Between the shoulder and elbow of a 10 kg robot arm, this part carries all the load and hides the cable.

- It spans 365 mm between the shoulders of two end fittings.
- Each fitting has a plug Ø102.8 and 35 mm long. A 3 mm radial pin stands out of it to 53.5 mm from the axis, with its centre 3.5 mm from the part's end.
- The two pins must end up in line, because they set the shoulder and elbow axes parallel.
- The outside is Ø113, flush with the elbow's neck, and unbroken: a rubber collar seals on it.
- Peak load 459 N m, in bending or in torsion.
- Coolant mist, 40 °C.
- 1,000 a year.

A round tube is the natural section, since the peak moment can come as bending or as torsion. I take 6061-T6 stock with a 101.6 mm bore, saw it to 365 mm and turn it. The wall is 5.7 mm.

Both ends are bored to Ø103, which leaves 0.1 mm all round the plugs for adhesive. In torsion the bond carries 459 N m / 51.4 mm over 11,300 mm², or 0.8 MPa. Bending gives about 10.5 MPa in the bored ends, so the wall serves stiffness more than strength.

Holes for the pins would break the outside, where the collar seals. Each end instead has a notch milled into the bore, 6 mm long and 3.02 mm wide. It leaves 1.5 mm of wall outside. Both notches lie on one line, and 0.02 mm of play at this radius is only about 0.02° of twist. That holds only while the plugs are central: one that sits 0.1 mm to the side in its glue gap swings about its pin by 0.1 mm / 52.5 mm, or 0.11°. So a fixture must hold both fittings on the tube's axis until the adhesive sets.

CAD program (OpenSCAD, mm):

```openscad
// Upper arm tube.

$fn = 96;

UPPER_ARM = 570;
SLIP = 0.02;
eps = 0.01;

elbow_gap = 7;
shoulder_gap = 8;
elbow_port = 74;
shoulder_port = 116;

r = 56.5;
bore = 101.6;
wall = 5;
plug = 35;
dowel_d = 3;
dowel_angle = 180;
keyway = [2, 6];  // reach into the wall, depth from the end face
length = UPPER_ARM - shoulder_port - shoulder_gap - elbow_port - elbow_gap;
FITTING_WEB = 9;

edge = 0.3;   // outer chamfer
mouth = 0.5;  // chamfer of the bored ends


// Stock tube, bored at both ends for the fittings' plugs.
module arm_tube() {
    seat = r - wall;
    deep = plug + FITTING_WEB + 1;
    rotate_extrude($fn = 360)
        polygon([
            [r - edge, 0],
            [r, edge],
            [r, length - edge],
            [r - edge, length],
            [seat + mouth, length],
            [seat, length - mouth],
            [seat, length - deep],
            [bore / 2, length - deep],
            [bore / 2, deep],
            [seat, deep],
            [seat, mouth],
            [seat + mouth, 0]
        ]);
}


// A slot from the open bore into the wall.
module tube_keyway() {
    inner = r - wall - dowel_d;
    outer = r - wall + keyway[0];
    rotate([0, 0, dowel_angle])
        linear_extrude(keyway[1] + eps)
            hull()
                for (x = [inner, outer])
                    translate([x, 0])
                        circle(d = dowel_d + SLIP);
}


difference() {
    arm_tube();
    for (z = [-eps, length - keyway[1]])
        translate([0, 0, z])
            tube_keyway();
}
```
